- Keeps a 144 kg counterweight from swinging as it runs up and down inside a welded steel column at up to 0.63 m/s.
- One guide on the inner face of each side wall; 240 a year.
- The weight hangs on chains, so the guide sees only light side forces.
- Gap between wall and weight: 27 mm.
- Plastic shoes on the weight straddle the guide; their groove will be cut to suit it.
- Datum: the column's foot. With overrun, the shoes' edges travel from 38 to 2,472 mm above it.
- A 16 mm parking bolt crosses the gap 33.5 mm behind the guide's middle line.
- Dusty air, no regular lubrication.

With the weight hanging on its chains, the guide needs straight, smooth flanks more than strength. Bright square bar of S235 has them as it comes from the mill, so the piece is only sawn to length and welded to the wall.

A 19.05 mm bar fills most of the 27 mm gap and leaves 8 mm to the weight, room for the floor of a shoe. It also gives the shoe a deep flank to hold. Half its width is 9.5 mm, so the parking bolt, whose near side is 25.5 mm from the middle line, passes with 16 mm to spare.

At 2,520 mm it starts at the column's foot and ends 48 mm above the highest shoe, so no shoe can run off even after an overrun.

Paint would wear off and clog the shoes, so the flanks are masked when the column is coated, and so is the face toward the weight, on which the shoes' floors rub when it sways sideways.

The model, in FreeCAD:

```python
"""Weight guide."""

import FreeCAD as App
import Part
from FreeCAD import Vector

GUIDE_BAR, GUIDE_LENGTH = 19.05, 2520

result = Part.makeBox(
    GUIDE_BAR, GUIDE_BAR, GUIDE_LENGTH, Vector(-GUIDE_BAR / 2, -GUIDE_BAR / 2, 0)
)
Part.show(result)
```
